Lid of the terminal box on a servo motor, through which both machine cables enter. Datum: lid underside, z = 0, at the box's centre; x toward the shaft end.

- Box: 81 x 60 mm with R5.5 corners, walls 3 mm; M4 threads at (±35, ±24.5), 10 mm deep; a flat gasket bears on the lid's underside
- Connectors within x ±21 stand up to 9 mm above z = 0; plugs and bent cables need room above them
- Two cable glands, facing the rear: M20 x 1.5, 24 mm across flats, clear way 14; M16 x 1.5, 20 across flats, clear way 10.5
- One M4 earth screw inside
- No higher than 37 mm
- Pull and knocks on the cables, water jets, about 100 °C
- Yearly need: 6,000

Glands side by side need depth and height; the screws need a low rim. So the lid has two levels: a rim 11 mm high for the screws and a hood 27 mm high over the plugs. The hood's corners are notched round the screw heads, which lets 20 mm screws engage 9 mm.

At the rear an entry block stands 18 mm out, so the threads, 10 mm deep, lie clear of the box. The two axes are 24.6 mm apart. Flat to flat the hexagons need 22 mm, but corner to corner they would touch, so one gland must be turned. A round belly gives the M20 thread its wall below.

It is die cast in A380; a slide forms the entries and the pockets round them. The cored ways narrow inward to 14 and 10.5 mm and run on past the screw bosses. A boss in the hood takes the earth screw. Only holes and threads are machined.

CAD program (CadQuery, mm):

```python
"""Box lid."""

from math import copysign, cos, radians, sin, tan
import cadquery as cq

DRAFT_OUT = 1.5
DRAFT_IN = 3
PITCH = {3: 0.5, 4: 0.7, 6: 1, 8: 1.25, 12: 1, 16: 1.5, 20: 1.5}
CLEAR = {3: 3.4, 4: 4.5, 6: 6.6}
DRILL_POINT = 140
EARTH_BOSS = 9
BOX_L = 81
BOX_W = 60
BOX_R = 5.5
BOX_WALL = 3
CORNERS = [(i * (BOX_L / 2 - BOX_R), j * (BOX_W / 2 - BOX_R)) for i in (1, -1) for j in (1, -1)]
CORNER_BOSS = 6.6
BOND_THREAD = 7.6
LID_EARTH = (-11, -19, 15.5)
RIM_H = 11
HOOD_H = 27
HOOD_W = 54
HOOD_FRONT = 31.5
HOOD_R = 5
SCALLOPS, SCALLOP_R, SCALLOP_WALL = [(27, 16.5), (-29, 20.3)], 4, 2.5  # inner corners of the front and rear notches for the lid screws
ENTRY_L, ENTRY_W, ENTRY_LOW, ENTRY_H, ENTRY_R, ENTRY_EDGE = 18, 58, 6.5, HOOD_H, 4, 1.2
ENTRIES = {"Power": (20, 14, 11.25, 14.5), "Feedback": (16, 10.5, -13.25, 16.8)}  # thread, clear way, y, z
ENTRY_THREAD, ENTRY_DEPTH, ENTRY_BOSS = 10, 32, 25
ENTRY_POCKETS = [(25, 15.5, 3.2, 12, 12), (-25, 16, 3.2, 12, 12), (-2, 16.7, 2.8, 15.6, 13.5)]  # y, z, width, height, depth


def lean(depth, angle):
    """How far a drafted wall moves over its depth."""
    return depth * tan(radians(angle))


def round_piece(points):
    """A round piece about z, from the corners (r, z) of its half section."""
    return cq.Workplane("XZ").polyline(points).close().revolve(360, (0, 0, 0), (0, 1, 0))


def drafted_block(length, width, radius, height, taper, center):
    """A block with rounded corners that rises from center, its walls leaning in by taper, or out if it is negative."""
    foot = cq.Sketch().rect(length, width).vertices().fillet(radius)
    return cq.Workplane("XY", origin=center).placeSketch(foot).extrude(height, taper=taper)


def half_space(origin, normal):
    """All that lies beyond a plane parallel to y."""
    return cq.Workplane(cq.Plane(origin, (0, 1, 0), normal)).rect(300, 300).extrude(150)


def drill_tip(d):
    return d / 2 / tan(radians(DRILL_POINT / 2))


def drill_depth(d, thread):
    """Depth of the full core diameter under a blind thread."""
    return thread + 1.6 * PITCH[d]


def tapped_hole(d, thread):
    """A blind tapped hole, from z = 0 down."""
    core, depth = d - PITCH[d], drill_depth(d, thread)
    return round_piece([(0, 0), (d / 2, 0), (d / 2, -thread), (core / 2, -thread), (core / 2, -depth), (0, -depth - drill_tip(core))])


def box_room(gap):
    """The inside of the terminal box at its seam, between the corner bosses, less a gap all round."""
    block = 2 * (BOX_R + CORNER_BOSS + gap)
    return (
        cq.Sketch()
        .rect(BOX_L - 2 * (BOX_WALL + gap), BOX_W - 2 * (BOX_WALL + gap))
        .rarray(BOX_L, BOX_W, 2, 2)
        .rect(block, block, mode="s")
        .reset()
        .vertices(cq.selectors.BoxSelector((*CORNERS[-1], -1), (*CORNERS[0], 1)))
        .fillet(CORNER_BOSS + gap)
        .reset()
        .vertices(">X or <X or >Y or <Y")
        .fillet(1.5 - gap)
        .reset()
    )


ENTRY_FACE = -BOX_L / 2 - ENTRY_L


def entry_plane(name):
    """On the end face of the entry block, looking out."""
    return cq.Plane((ENTRY_FACE, *ENTRIES[name][2:]), (0, 1, 0), (-1, 0, 0))


def scallops(z, wall=0.0):
    """The four notches in the hood's corners, from z up, grown by wall."""
    size = BOX_W / 2 + 2 * wall
    notches = cq.Workplane("XY")
    for x, y in SCALLOPS:
        for side in (1, -1):
            center = (x + copysign(BOX_W / 4, x), side * (y + BOX_W / 4), z)
            notches = notches.add(drafted_block(size, size, SCALLOP_R + wall, HOOD_H, -2, center))
    return notches


def lid_room():
    """The hollows of the box lid that open downward, round the boss for its earth screw."""
    x, y, z = LID_EARTH
    length = BOX_L / 2 + HOOD_FRONT - 2 * BOX_WALL - 0.5
    room = (
        cq.Workplane("XY")
        .center(-BOX_L / 2 + BOX_WALL + 0.5 + length / 2, 0)
        .rect(length, HOOD_W - 2 * BOX_WALL)
        .extrude(HOOD_H - BOX_WALL - 0.5, taper=2)
        .faces(">Z")
        .edges()
        .fillet(2)
        .cut(scallops(0, SCALLOP_WALL))
    )
    seam = (
        cq.Workplane(cq.Plane((0, 0, RIM_H - BOX_WALL), (1, 0, 0), (0, 0, -1)))
        .placeSketch(box_room(0.25))
        .extrude(RIM_H - BOX_WALL, taper=-2.5)
    )
    boss = drafted_block(EARTH_BOSS, EARTH_BOSS + 4, 3, HOOD_H - z, -DRAFT_IN, (x, y - 2, z))
    return room.union(seam).cut(boss)


def lid_entries():
    """The cored cable entries, which narrow to their clear ways and run on past the screws' bosses, and the pockets round them."""
    entries = cq.Workplane("XY")
    for name, (d, way, *_) in ENTRIES.items():
        core = (d - PITCH[d]) / 2 - 0.3
        side = [(core + lean(3, 2), 3), (core - lean(ENTRY_THREAD + 3, 2), -ENTRY_THREAD - 3), (way / 2 + lean(ENTRY_DEPTH - ENTRY_L, 1), -ENTRY_L), (way / 2, -ENTRY_DEPTH)]
        entry = round_piece([(0, 3), *side, (0, -ENTRY_DEPTH)])
        entries = entries.add(entry.val().moved(cq.Location(entry_plane(name))))
    for y, z, width, height, depth in ENTRY_POCKETS:
        entries = entries.add(cq.Workplane("YZ", origin=(ENTRY_FACE, y, z)).slot2D(height, width, 90).extrude(depth, taper=2))
    return entries


def lid_casting():
    length = BOX_L / 2 + ENTRY_L + HOOD_FRONT
    hood = (
        drafted_block(length, HOOD_W, HOOD_R + 1.5, HOOD_H - RIM_H + 1, 2, (ENTRY_FACE + length / 2, 0, RIM_H - 1))
        .faces(">Z")
        .edges()
        .fillet(HOOD_R)
        .cut(scallops(RIM_H - 1))
        .intersect(half_space((-BOX_L / 2 - 4.5, 0, 0), (1, 0, 0)))
    )
    length = ENTRY_L + ENTRY_R + 2
    block = (
        drafted_block(length, ENTRY_W, ENTRY_R + 1, ENTRY_H - ENTRY_LOW + 1, DRAFT_OUT, (-BOX_L / 2 + 0.8 - length / 2, 0, ENTRY_LOW - 1))
        .faces(">Z")
        .edges()
        .fillet(ENTRY_R)
        .intersect(half_space((ENTRY_FACE, 0, 0), (1, 0, 0)))
        .faces("<X")
        .edges("not <Z")
        .fillet(ENTRY_EDGE)
        .intersect(half_space((-BOX_L / 2, 0, ENTRY_LOW), (sin(radians(DRAFT_OUT)), 0, cos(radians(DRAFT_OUT)))))
    )
    # under the power entry
    cone = cq.Solid.makeCone(
        ENTRY_BOSS / 2,
        ENTRY_BOSS / 2 + lean(ENTRY_L + 1, DRAFT_OUT),
        ENTRY_L + 1,
        cq.Vector(ENTRY_FACE, *ENTRIES["Power"][2:]),
        cq.Vector(1, 0, 0),
    )
    belly = cq.Workplane(obj=cone).intersect(half_space((0, 0, ENTRY_LOW + 1), (0, 0, -1)))
    return (
        drafted_block(BOX_L, BOX_W, BOX_R, RIM_H, DRAFT_OUT, (0, 0, 0))
        .faces(">Z")
        .edges()
        .fillet(0.8)
        .union(hood)
        .union(block)
        .union(belly)
        .cut(lid_room())
        .cut(lid_entries())
    )


lid = lid_casting()
for name, (d, *_) in ENTRIES.items():
    lid = lid.cut(tapped_hole(d, ENTRY_THREAD).val().moved(cq.Location(entry_plane(name))))
lid = lid.cut(cq.Workplane("XY", origin=(0, 0, -1)).pushPoints(CORNERS).circle(CLEAR[4] / 2).extrude(HOOD_H + 2))
lid = lid.cut(tapped_hole(4, BOND_THREAD).val().moved(cq.Location(cq.Vector(*LID_EARTH), cq.Vector(1, 0, 0), 180)))

result = lid
```
